Design the housing under one arm of a small drone: it covers the gears and carries the landing foot with its light. Datum: rotor axis x 0, y 0; hinge toward -x; z from the ground; mm.

- Arm: ring of radius 13, underside z 26.5. Posts 3.4 across end at z 11.5 at (0, ±9.5), with pilots for 1.7 x 5 screws, heads 3.2.
- Gear: radius 7.3, z 16 to 18; its shaft may drop to z 13.
- Motor socket: radius 5.4 at x -8.4, down to z 18.4; the pinion below it, radius 1.8, reaches z 15.2.
- Foot: shoulder of radius 7.2 at z 7.3, spigot 10.9 across. A 13 mm light board lies inside on z 8.3.
- Load: 15 N up through the foot.
- The motor's cooling air must leave here.
- Stay within 17 of the axis.
- 400,000 a year.

The gear fixes the bowl and the motor adds a bulge. I mould both as one ABS cup with 1.0 mm walls: 12.7 mm in radius at the rim, tapering to the foot's 7.2 mm, with a bulge of 6.6 mm radius round the motor socket. The bulge's inner floor lies at z 14.8, 3.6 mm under the socket.

The landing load enters round the foot's 11 mm hole and has to reach the arm. Two bosses at y ±9.5 rise from the bowl just outside it, and each holds the end of a post in a socket 3.5 mm wide and 0.9 mm deep. The screws come up from below in 3.6 mm wells, clamp 1.1 mm of plastic and bite 3.9 mm into the posts.

The light board fits between the bosses and, with the foot, sandwiches the floor.

Five slots of 2.8 x 1.2 mm fan out on the outboard side, just beyond the foot's edge, and let the air out downward.

The model, in OpenSCAD:

```openscad
// Pod cup.

$fn = 96;
eps = 0.01;

WALL = 1.1;  // plastic under the screw heads
THIN = 1.0;  // the cup's walls
DRAFT = 1.0;
LONG_DRAFT = 0.6;
GAP = 0.1;  // play of a post in its socket, on the diameter
CLEAR_D = 1.9;
BOSS_D = 3.4;
WELL_D = 3.6;
RING_Z = 26.5;
BULGE_R = 6.6;
BULGE_Z0 = 13.8;
CUP_PROFILE = [[12.7, RING_Z], [12.4, 12.3], [11.4, 10], [7.2, 7.3]];
CUP_Z = 7.3;
CUP_HOLE_D = 11;
NUB_D = 5.5;
NUB_Z = 9;
CUP_SCREW_Y = 9.5;
CUP_SEAT_Z = 11.5;
// air outlets under the cup
OUTLET_ANGLES = [-40, -20, 0, 20, 40];
OUTLET_R = 9.3;
OUTLET_L = 2.8;
OUTLET_W = 1.2;
MODULE = 0.3;
PINION_TEETH = 9;
GEAR_TEETH = 47;
MOTOR_X = -MODULE * (PINION_TEETH + GEAR_TEETH) / 2;
SIDES = [1, -1];

top = CUP_SEAT_Z + 0.9;

function lean(height, draft = DRAFT) = abs(height) * tan(draft);

module stadium(length, width) {
    hull()
        for (s = SIDES)
            translate([s * (length - width) / 2, 0]) circle(d = width);
}

// A boss or cored hole that is d across at the height tip, and widens toward root.
module peg(x, y, d, tip, root, draft = DRAFT) {
    height = abs(root - tip);
    wide = d / 2 + lean(height, draft);
    translate([x, y, min(tip, root)])
        cylinder(h = height, r1 = root > tip ? d / 2 : wide, r2 = root > tip ? wide : d / 2);
}

// A hole with a lead-in at its mouth, open upward.
module bore(x, y, d, bottom, mouth, lead) {
    r = d / 2;
    translate([x, y, 0])
        rotate_extrude()
            polygon([
                [0, bottom], [r, bottom], [r, mouth - lead], [r + lead, mouth],
                [r + lead, mouth + eps], [0, mouth + eps]
            ]);
}

module cup_body(inset = 0) {
    shifts = [[-1, 1], [-1, 0.2], [-0.8, 0.7], [-0.3, 1]];
    rotate_extrude()
        polygon(concat(
            [[0, RING_Z + inset]],
            [for (i = [0 : len(CUP_PROFILE) - 1]) CUP_PROFILE[i] + inset * shifts[i]],
            [[0, CUP_Z + inset]]
        ));
    peg(MOTOR_X, 0, 2 * (BULGE_R - inset * 0.95), BULGE_Z0 + inset, RING_Z + inset, LONG_DRAFT);
}

module cup_wells() {
    for (s = SIDES)
        peg(0, s * CUP_SCREW_Y, WELL_D, CUP_SEAT_Z - WALL, CUP_Z - 1);
}

module pod_cup() {
    difference() {
        union() {
            difference() {
                cup_body();
                cup_body(THIN);
            }
            for (s = SIDES) {
                intersection() {
                    peg(0, s * CUP_SCREW_Y, NUB_D, top, CUP_Z);
                    cup_body(THIN * 0.3);
                }
                peg(0, s * CUP_SCREW_Y, NUB_D - 0.3, NUB_Z, top - 0.3);
            }
        }
        cup_wells();
        for (side = SIDES) {  // seats for the arm's posts
            bore(0, side * CUP_SCREW_Y, BOSS_D + GAP, CUP_SEAT_Z, top, 0.15);
            peg(0, side * CUP_SCREW_Y, CLEAR_D, NUB_Z, top, 0);
        }
        peg(0, 0, CUP_HOLE_D, CUP_Z - eps, CUP_Z + THIN + eps, 0);
        for (a = OUTLET_ANGLES)
            rotate([0, 0, a])
                translate([OUTLET_R, 0, CUP_Z])
                    linear_extrude(height = BULGE_Z0 - CUP_Z)
                        stadium(OUTLET_L, OUTLET_W);
    }
}

pod_cup();
```
